- Holds one edge of a round test sample down on its plate while the plate is tilted up to 90° and turned.
- Datum: the face of the rail on which both ends of the strip are screwed, and the sample's centre.
- Screws: M5 with button heads, 215 mm to each side of the centre, 105 mm off the sample's middle line.
- Sample: 220 mm across and 0.45 kg. Its top is 15 mm above the datum, or 6 mm for a thin sheet. Pins hold it sideways.
- Plate: 232 mm square and 4 mm thick, on the same face as the strip. The strip crosses its edges 116 mm to each side of the centre.
- Press with at least 10 N on any sample, without marking it.
- The strip must lie low, since light comes in at flat angles.
- Two per machine, one machine a year.

Samples differ by 9 mm in height, so the holder has to be springy and needs no adjusting. A long, thin strip of 301 spring steel, 22 × 1.2 mm, cut flat by laser, is bent over the sample by its own screws.

Under its crown sits a self-adhesive pad of EPDM rubber, 124 × 22 × 3 mm, so over the thick disc the strip rises 15 + 3 = 18 mm. At an estimated 2.2 N/mm, still to be tested, it presses there with 2.2 × 18 = 40 N. The strip's inner edge meets the disc 57 mm from the middle, which leaves 158 mm free on each side. The bending stress is then at most 3 × 190 000 × 1.2 × 18/158² ≈ 490 MPa, modest for spring steel.

The thin sheet is what calls for the pad. Bent over the sheet without it, the strip would pass the plate's edge at about 0.56 × 6 = 3.4 mm above the datum, but the plate is 4 mm high there. The strip would rest on the plate, lift off the sheet and miss its 10 N altogether. With the pad it passes the plate's edge at 0.56 × 9 = 5 mm, and presses with 2.2 × 9 = 20 N on the sheet.

In place it is 454 mm long, with flat feet and gentle ramps. Its crown is drawn flat, but really bears on the disc's rim at two points and bows up between them, by about 0.16 of its rise. Bare, its cut edge could mark the rim there; the rubber keeps it off. With the rubber, the strip's top stands 3 + 1.2 + 0.16 × 18 ≈ 7 mm above the disc. That is still low: the rail's upright leg, just outside the strip, stands 30 mm above the disc and shades it first.

A flatter strip is longer between its screws. Its end holes are therefore slots, 9 × 5.5 mm, which let the ends slide outward.

CAD program (OpenSCAD, mm):

```openscad
/*
Spring strip and its rubber pad, drawn in one, as sprung over the thick disc, with the crown flat.

z = 0 is the rail's face. x = 0 is one end of the strip and y = 0 its middle line, so the sample's centre lies at x = 226.8, y = 105 or -105.
*/

$fn = 96;
eps = 0.01;

CLEAR_5 = 5.5;
RAIL_Z = -10;
RAIL_T = 5;
SAMPLE_T = 10;
STRIP_W = 22;
STRIP_SCREW = 12;
STRIP_SLOT = 9;

RAIL_FACE = RAIL_Z + RAIL_T;
STRIP_PAD = 3;  // lifts the strip clear of the plate's edge when the sample is a thin sheet
// these bends put the screws 215 from the sample's centre
STRIP_BEND = 10;
STRIP_RADIUS = 186.3;
STRIP_T = 1.2;
STRIP_FOOT = 30;
STRIP_CROWN = 124;
STRIP_RISE = SAMPLE_T + STRIP_PAD - RAIL_FACE;  // underside of the crown
STRIP_RAMP = (STRIP_RISE - (2 * STRIP_RADIUS + STRIP_T) * (1 - cos(STRIP_BEND))) / sin(STRIP_BEND);
STRIP_HALF = STRIP_FOOT + (2 * STRIP_RADIUS + STRIP_T) * sin(STRIP_BEND) + STRIP_RAMP * cos(STRIP_BEND) + STRIP_CROWN / 2;
BEND_STEPS = 20;  // facets in each bend

function reverse(points) = [for (i = [len(points) - 1 : -1 : 0]) points[i]];

// One half of the strip's line at height z above its underside, from the end to the crown.
function half_line(z) = concat(
    [[0, z]],
    [for (i = [0 : BEND_STEPS])
        let (a = STRIP_BEND * i / BEND_STEPS, r = STRIP_RADIUS + STRIP_T - z)
        [STRIP_FOOT + r * sin(a), STRIP_RADIUS + STRIP_T - r * cos(a)]],
    [for (i = [BEND_STEPS : -1 : 0])
        let (a = STRIP_BEND * i / BEND_STEPS, r = STRIP_RADIUS + z)
        [STRIP_HALF - STRIP_CROWN / 2 - r * sin(a), STRIP_RISE - STRIP_RADIUS + r * cos(a)]]
);

function full_line(z) = concat(
    half_line(z),
    [for (p = reverse(half_line(z))) [2 * STRIP_HALF - p[0], p[1]]]
);

// The cross-section of the bent strip, with x along it and y up.
module fold_section() {
    polygon(concat(full_line(0), reverse(full_line(STRIP_T))));
}

module slot(length, width) {
    hull()
        for (side = [-1, 1])
            translate([side * (length - width) / 2, 0])
                circle(d = width);
}

module strip() {
    difference() {
        rotate([90, 0, 0])
            linear_extrude(height = STRIP_W, center = true)
                union() {
                    fold_section();
                    // the self-adhesive pad, which lies on the disc
                    translate([STRIP_HALF - STRIP_CROWN / 2, SAMPLE_T - RAIL_FACE])
                        square([STRIP_CROWN, STRIP_PAD + STRIP_T / 2]);
                }
        // the ends move out as the sample gets thinner
        for (x = [STRIP_SCREW, 2 * STRIP_HALF - STRIP_SCREW])
            translate([x, 0, -eps])
                linear_extrude(height = STRIP_T + 2 * eps)
                    slot(STRIP_SLOT, CLEAR_5);
    }
}

strip();
```
